- Lower half of a tablet robot's head: it joins the neck tube and carries the tilt unit.
- Datum: the centre of the tube's top end, heights along the tube.
- Tube: 46 x 30 mm, 1.5 mm wall. M3 screw holes 12 mm down on both sides and 28 mm down at the back. A cable comes up inside.
- Tilt unit: a steel frame that rests 13.5 mm up, with M3 threads at 47, 36.5 and 26 mm ahead and 2, 12.5 and 2 mm right.
- Tilt axis: 45 mm ahead, 31 mm up. Two arms, 1.5 mm thick and 20 mm high, leave forward at 24.25 mm to each side and swing 30 degrees each way from level. The tube leans 3 degrees back, so measured from square to the tube that is 33 degrees down and 27 up. Without power they must stop just past that.
- Charging lead: runs forward to the tablet, 1 mm left of the middle, and moves up and down as the arms swing.
- Upper half: meets this one 39.5 mm up, on a plane that rises 4 degrees toward the front. Four 2.2 mm tapping screws join them. Two enter from below, 59.5 mm ahead, 16.5 mm left and 7.5 mm right, and the halves' posts meet there 47 mm up. Two enter from above, 20 mm behind and 7 mm to each side, and the posts meet there 37 mm up.
- Load: 55 N downward, 89 mm ahead.
- Yearly number: 2,000.

The load puts 55 x 0.089 = 4.9 N m on the joint with the tube. A 35 mm spigot takes it as a couple. Less its 3 mm lead-in it bears over 32 mm, with pressure that grows toward both ends, so the lever is about 21 mm and the forces are about 230 N. Small crush ribs on the spigot's flats and crowns take up the 0.2 mm of play. The two side screws share one line, so the third sits 16 mm lower at the back and keeps the head from nodding about them.

The shell is moulded in ABS along the tube's axis and parted at the seam, so spigot and housing come from one pull. Walls are 2 mm, but the collar between tube and housing is 3.7 mm thick and the seats for the inserts about 4 mm. These set the cooling time, and the collar may show a slight sink. The three seats for threaded inserts lie across that pull and are drilled.

The tilt frame stands on the tops of three sunk wells, through which its screws enter from below. The arms leave through open slots, 4 mm wide at the seam, so the tilt unit drops in from above. The slots' lower ends catch the arms when the head sinks without power. A thin lip, 1.5 mm high, centres the upper half.

The model, in FreeCAD:

```python
"""Head lower. The origin is the centre of the tube's top end; z runs up the tube, the front is at -x and the right at +y."""

import math
import FreeCAD as App
import Part
from FreeCAD import Vector

DRAFT, PIN_DRAFT = 1, 0.55
LIGHT_T = 1.5
TUBE_W, TUBE_D, TUBE_FLAT, TUBE_BEVEL = 46, 30, 16, (3.5, 2.5)
TUBE_WALL = 1.5
SPIGOT_L = 35
SPIGOT_PLAY = 0.2
LAND_W = 8
RIB_W = 1.1
BACK_SCREW_IN = 28
SCREW_IN = 12
HEAD_WALL, HEAD_EDGE, HEAD_SEAM_Z, HEAD_SEAM_SLOPE = 2, 4, 39.5, 4
FACETS = [((0, 30, 0), 90, 4), ((0, 30, 0), 90, -2), ((14, 30, 0), 45, 6), ((14, 30, 0), 45, -3), ((28, 0, 0), 0, 8), ((28, 0, 0), 0, -3),
          ((-68.5, 0, 0), 180, 10), ((-68.5, 0, 0), 180, -5.5), ((0, 0, 20), 0, 90), ((-11, 0, 20), 0, 78), ((-35, 29, 20), 110, 35),
          ((-13, 0, -26.5), 0, -80), ((-13, 0, -26.5), 0, -72), ((-18, 0, -31), 0, -86), ((14, 29, -13), 45, -45), ((28, 0, -14), 0, -50),
          ((-64, 0, 16), 180, 45), ((-66, 0, -30), 180, -45)]
SPINE = [((0, 21, 20), 90, 35), ((0, 0, 27), 0, 90), ((7, 0, 20), 0, 48), ((-56, 0, 20), 180, 45), ((0, 25, 0), 90, 3), ((0, 25, 0), 90, -1),
         ((-62, 0, 0), 180, -5.5), ((12, 0, 0), 0, 0), ((-18, 0, -33), 0, -86), ((-8, 0, -31), 0, -45)]
HEAD_FRONT_SCREWS = [(-59.5, y, 47) for y in (-16.5, 7.5)]
HEAD_REAR_SCREWS = [(20, y, 37) for y in (-7, 7)]
TILT_Z = 31
ARM_Y = 23.5
SLOT_W, SLOT_END = 4, -54.3  # the arms' slots, whose lower ends stop the head 2 degrees past its range
FRAME_Z = 13.5
FRAME_SCREWS = [(-47, 2), (-36.5, 12.5), (-26, 2)]
LEAD_Y = -1
HEAD_SEAM = App.Placement(Vector(0, 0, HEAD_SEAM_Z), App.Rotation(Vector(0, 1, 0), HEAD_SEAM_SLOPE))


def tan(degrees):
    return math.tan(math.radians(degrees))


def cone(at, d, length, draft=DRAFT):
    """A boss or core pin that is d across at its start and widens by its draft."""
    return Part.makeCone(d / 2, d / 2 + abs(length) * tan(draft), abs(length), Vector(*at), Vector(0, 0, math.copysign(1, length)))


def pad(x0, x1, y0, y1, z0, z1, draft=DRAFT):
    """A block that has its full size at z0 and narrows by its draft toward z1."""
    def outline(inset, z):
        left, right = min(x0, x1) + inset, max(x0, x1) - inset
        low, high = min(y0, y1) + inset, max(y0, y1) - inset
        return Part.makePolygon([Vector(left, low, z), Vector(right, low, z), Vector(right, high, z), Vector(left, high, z), Vector(left, low, z)])
    return Part.makeLoft([outline(0, z0), outline(abs(z1 - z0) * tan(draft), z1)], True, True)


def neck_corners(inset):
    """A quarter of the tube's section: the end of the side flat, the end of the bevel, and the crown's x."""
    return ((TUBE_FLAT / 2 - 0.32 * inset, TUBE_W / 2 - inset),
            (TUBE_FLAT / 2 + TUBE_BEVEL[0] - 0.84 * inset, TUBE_W / 2 - TUBE_BEVEL[1] - 0.63 * inset), TUBE_D / 2 - inset)


def neck_section(inset, z=0):
    """The tube's section: crowned front and back, bevels and flat sides."""
    (fx, fy), (bx, by), crown = neck_corners(inset)
    right = [Vector(-bx, -by, z), Vector(-fx, -fy, z), Vector(fx, -fy, z), Vector(bx, -by, z)]
    left = [Vector(bx, by, z), Vector(fx, fy, z), Vector(-fx, fy, z), Vector(-bx, by, z)]
    edges = [Part.Arc(left[-1], Vector(-crown, 0, z), right[0]).toShape()]
    edges += [Part.makeLine(a, b) for a, b in zip(right, right[1:])]
    edges += [Part.Arc(right[-1], Vector(crown, 0, z), left[0]).toShape()]
    edges += [Part.makeLine(a, b) for a, b in zip(left, left[1:])]
    return Part.Wire(edges)


def neck_taper(inset, z0, z1, draft):
    """A length of the tube's section, inset at z0, that narrows by draft toward z1."""
    return Part.makeLoft([neck_section(inset, z0), neck_section(inset + abs(z1 - z0) * tan(draft), z1)], True, True)


def lands(z0, z1):
    """A cross through the tube's flats and crowns. There a spigot has no play and no draft, on two crush ribs."""
    def cross(half, draft):
        return pad(-half, half, -30, 30, z0, z1, draft).fuse(pad(-30, 30, -half, half, z0, z1, draft))
    return cross(LAND_W / 2, PIN_DRAFT).cut(cross(LAND_W / 2 - RIB_W, -PIN_DRAFT))


def spigot_lands(z0, z1):
    """The four lands on which a tube is driven over a spigot, with their lead-in at z1."""
    lead = math.copysign(3, z1 - z0)
    sections = [neck_section(TUBE_WALL, z0), neck_section(TUBE_WALL, z1 - lead), neck_section(TUBE_WALL + 0.9, z1)]
    return Part.makeLoft(sections, True, True).common(lands(z0, z1))


def side_screws(z, inset=0.0):
    """Places on both sides of a tube, each with its way outward."""
    return [(Vector(0, s * (TUBE_W / 2 - inset), z), Vector(0, s, 0)) for s in (-1, 1)]


def head_screws(top, inset=0.0):
    """The third lies lower down at the back, so that the head can't nod about the other two."""
    return side_screws(top - SCREW_IN, inset) + [(Vector(TUBE_D / 2 - inset, 0, top - BACK_SCREW_IN), Vector(1, 0, 0))]


SPIGOT = TUBE_WALL + SPIGOT_PLAY


def trim(shape, at, normal):
    """Cuts off all that lies beyond the plane through at."""
    return shape.cut(Part.makeCylinder(300, 300, at, normal))


def faceted(facets, inset):
    body = Part.makeBox(200, 200, 200, Vector(-100, -100, -100))
    for (x, y, z), bearing, rise in facets:
        for side in (1, -1) if y else (1,):
            b, r = math.radians(side * bearing), math.radians(rise)
            normal = Vector(math.cos(r) * math.cos(b), math.cos(r) * math.sin(b), math.sin(r))
            body = trim(body, Vector(x, side * y, z) - normal * HEAD_EDGE, normal)
    # rounds all edges and corners
    body = body.Solids[0].makeOffsetShape(HEAD_EDGE - inset, 1e-4, inter=True, join=0)
    return body.transformed(HEAD_SEAM.toMatrix())


def head_body(inset):
    """The head's housing as one solid, inset inside its skin."""
    return faceted(FACETS, inset).fuse(faceted(SPINE, inset))


def head_lap(inset, z0, z1):
    """The housing's outline at the seam, from z0 to z1 above it: the shells meet in a half lap."""
    seam = Part.makePlane(400, 400, Vector(-200, -200, -0.15)).transformed(HEAD_SEAM.toMatrix())
    outline = seam.common(faceted(FACETS, inset)).Faces[0]
    return outline.translated(Vector(0, 0, z0)).extrude(Vector(0, 0, z1 - z0))


def head_slots():
    """Ways for the tilt bracket's arms and the charging lead."""
    seam = HEAD_SEAM_Z + 68 * tan(HEAD_SEAM_SLOPE)
    ways = [(s * (ARM_Y + LIGHT_T / 2), SLOT_W / 2, 0, TILT_Z + 25) for s in (-1, 1)] + [(LEAD_Y, 2.8, TILT_Z - 6, TILT_Z + 29)]
    return [pad(-80, SLOT_END, y - half, y + half, seam, z) for y, half, *ends in ways for z in ends]


HEAD_INSERTS = head_screws(0, TUBE_WALL)


def head_wells(grow):
    """The screw wells of the lower shell, grown by a part of the wall."""
    return ([cone((x, y, z - HEAD_WALL + grow), 5 + 1.4 * grow, -45, 0.6) for x, y, z in HEAD_FRONT_SCREWS]
            + [cone((x, y, FRAME_Z - HEAD_WALL + grow), 6.6 + 2 * grow, -10, 2) for x, y in FRAME_SCREWS])


drilled = True

shell = trim(head_body(0), HEAD_SEAM.multVec(Vector(0, 0, -0.15)), HEAD_SEAM.Rotation.multVec(Vector(0, 0, 1)))
shell = shell.fuse(neck_taper(0, 0, 26, -0.6))  # collar
shell = shell.fuse(neck_taper(SPIGOT, 0, -SPIGOT_L, 0.55))
shell = shell.fuse(spigot_lands(0, -SPIGOT_L))
shell = shell.cut(head_body(HEAD_WALL))
shell = shell.fuse(head_lap(1.15, 0, 1.5).cut(head_lap(HEAD_WALL - 0.05, -1, 2)))
shell = shell.cut(neck_taper(SPIGOT + 1.7, 28, -SPIGOT_L, 0.55))
shell = shell.fuse([pad(-4, 4, s * 17, s * 20.4, -SPIGOT_L, -5, 0.6) for s in (-1, 1)]
                   + [pad(9, 12.4, -4, 4, -SPIGOT_L, 5 - BACK_SCREW_IN, 0.6)])  # ribs for the inserts
mid_wall = head_body(HEAD_WALL / 2)
shell = shell.fuse([well.common(mid_wall) for well in head_wells(HEAD_WALL)])
shell = shell.cut(head_wells(0))
shell = shell.fuse([cone(spot, 4.6, -30, 0.6).common(mid_wall) for spot in HEAD_REAR_SCREWS])
shell = shell.cut([cone(spot, 1.7, -12, -PIN_DRAFT) for spot in HEAD_REAR_SCREWS])
shell = shell.cut(head_slots())
shell = shell.cut([Part.makeCylinder(1.25, 6, Vector(x, y, z - 3)) for x, y, z in HEAD_FRONT_SCREWS])
shell = shell.cut([Part.makeCylinder(1.7, 6, Vector(x, y, FRAME_Z - 3)) for x, y in FRAME_SCREWS])
if drilled:
    shell = shell.cut([Part.makeCylinder(2, 12, at - way * 6, way) for at, way in HEAD_INSERTS])

result = shell.removeSplitter()
Part.show(result)
```
